- Shelf in a small robot's torso: two circuit boards on top, a battery box below.
- Datum: the torso's middle, level with the tops of the four posts that carry the shelf; x to the left, y backward.
- Posts: M3 threads at x = ±65, y = 40 and x = ±48, y = -49.
- Boards: 120 x 58 mm centred at y = 15, and 76 x 36 mm at y = -35. Each has 2.7 mm holes 3.5 mm in from its corners, and solder joints underneath.
- Battery box: hangs by 2.9 mm tapping screws at x = ±57.5, y = 22 and 30. With its pack it pulls about 30 N in a fall.
- A computer's fan, 36 mm square, blows up from 9 mm below, centred at x = -20, y = -15.
- Leads rise at both sides (x beyond ±62, y = -6 to 12), at x = 43 to 70, y = -40 to -20, and at x = -56, y = -18.
- Walls: x = ±72, y = -54 and 56.
- 6 a year.

Bare boards above and a battery below call for an insulator, and six a year for a process without tools. I print the tray in PETG, flat on its underside, so that everything else grows upward without support.

It is a 3 mm plate of 140 x 107.5 mm. Eight bosses, 6 mm across and 4 mm high, keep the solder joints off it. Their 1.8 mm pilot holes run 6 mm deep, into the plate, which gives the small tapping screws more thread than the boss alone. The box's four screws have steel heads 2.4 mm high, and these stand under the larger board, only 1.6 mm from it. A solder joint there could touch one and short, so that board must have none within 4 mm of these screws' axes.

A 56 x 54 mm window over most of the fan widens the air gap from 9 mm to 16 mm, up to the boards. Notches in both side edges and a second window let the leads rise without being threaded round the outside. The holes for posts and box are 3.4 mm, since printed holes come out tight.

CAD program (build123d, mm):

```python
"""Board tray."""

from build123d import *

BOTH = (1, -1)
DOWN = (Align.CENTER, Align.CENTER, Align.MAX)
PILOT_HOLE = {2.2: 1.8, 2.9: 2.4}  # for screws that cut their thread in plastic
WINDOW_R = 6
PRINTED_CLEAR = {2: 2.4, 3: 3.4}
TORSO_Y = (-54, 56)
BAR = 10
BAR_Y = (TORSO_Y[0] + BAR / 2, TORSO_Y[1] - BAR / 2)
BAR_DECK_X = (24, 48)
TRAY_POSTS = [(s * 65, 40) for s in BOTH]
TRAY_T = 3
TRAY_W = 140
TRAY_Y = (-53.5, 54)
BAR_POSTS = [(s * BAR_DECK_X[1], BAR_Y[0]) for s in BOTH]
TRAY_NOTCHES = [(s * TRAY_W / 2, 6, 18, 30) for s in BOTH] + [(TRAY_W / 2, -29, 58, 26)]  # for the leads
TRAY_WINDOWS = [(0, -19, 56, 54), (-52, -29, 22, 26)]  # over the computer's fan, and beside it for a lead
BOARD_BOSS = 4
BOARD_BOSS_D = 6
POWER_BOARD, POWER_Y, CONTROL_BOARD, CONTROL_Y, BOARD_INSET = (120, 58), 15, (76, 36), -35, 3.5
BOX_W = 122
BOX_END = 7
BOX_SCREWS = [(s * (BOX_W - BOX_END) / 2, y) for s in BOTH for y in (22, 30)]


def middle(span):
    return (span[0] + span[1]) / 2


def length(span):
    return span[1] - span[0]


def board_holes(size):
    return [(s * (size[0] / 2 - BOARD_INSET), k * (size[1] / 2 - BOARD_INSET)) for s in BOTH for k in BOTH]


def windows(spots, radius):
    """Round-cornered openings, each (x, y, width, height)."""
    with BuildSketch() as openings:
        for x, y, wide, high in spots:
            with Locations((x, y)):
                RectangleRounded(wide, high, radius)
    return openings.sketch


def board_screws():
    return [(x, y + at) for size, at in ((POWER_BOARD, POWER_Y), (CONTROL_BOARD, CONTROL_Y)) for x, y in board_holes(size)]


notches, opening = windows(TRAY_NOTCHES, 4), windows(TRAY_WINDOWS, WINDOW_R)
with BuildPart() as tray:
    with BuildSketch():
        with Locations((0, middle(TRAY_Y))):
            RectangleRounded(TRAY_W, length(TRAY_Y), 3)
        with Locations(*TRAY_POSTS, *BAR_POSTS, *BOX_SCREWS):
            Circle(PRINTED_CLEAR[3] / 2, mode=Mode.SUBTRACT)
        add([notches, opening], mode=Mode.SUBTRACT)
    extrude(amount=TRAY_T)
    with Locations(*[(x, y, TRAY_T + BOARD_BOSS) for x, y in board_screws()]):
        Cylinder(BOARD_BOSS_D / 2, BOARD_BOSS, align=DOWN)
        Hole(PILOT_HOLE[2.2] / 2, BOARD_BOSS + TRAY_T - 1)

result = tray.part
```
